- The drive wheel of a pallet stacker hangs in a swing frame with two upright side plates. This part joins the plates, so that they swing as one.
- Datum: the frame's pivot axis, with y to the rear and z up.
- The side plates are S355, 20 mm thick, with inner faces 300 mm apart. From y = 135 to 215 each offers a band from about z = 66 to z = 170.
- The steered unit behind sweeps a circle of 155 mm radius about an upright axis at y = 395.
- Worst load: braking with the wheel turned across, 3.9 kN sideways at the floor, at y = 395 and z = -55. Bumps also try to twist one plate against the other.
- Near the floor, so dusty.
- Needed: 200 a year.

The frame must resist twist, and a closed section does that best for its weight. An 80 x 80 x 5 tube has a torsion constant of about 2.2 million mm⁴. A flat bar of 80 x 20, slightly heavier, has 0.18 million, about a twelfth.

So the part is a piece of stock S355 square tube, sawn square to 300 mm and welded to both side plates. It needs no holes and no machining. The plates close its ends, so dirt stays out.

At 80 mm high it leaves room in the plates' band for a fillet weld above and below. With its middle at y = 175 its rear face lies at 215, which is 25 mm clear of the steered unit's sweep.

The part in CadQuery (millimetres):

```python
"""Cradle tie. Origin in the tube's middle, which lies at y = 175, z = 120 from the pivot axis."""

import cadquery as cq

CHEEK_X = 150
CRADLE_TIE = 80
CRADLE_TIE_WALL = 5


def bar(w, h, r):
    """Rounded bar along x, CHEEK_X to each side of the middle."""
    return cq.Workplane("YZ").rect(w, h).extrude(CHEEK_X, both=True).edges("|X").fillet(r)


def tube(w, h, wall, r):
    return bar(w, h, r).cut(bar(w - 2 * wall, h - 2 * wall, r - wall))


result = tube(CRADLE_TIE, CRADLE_TIE, CRADLE_TIE_WALL, 2 * CRADLE_TIE_WALL)
```
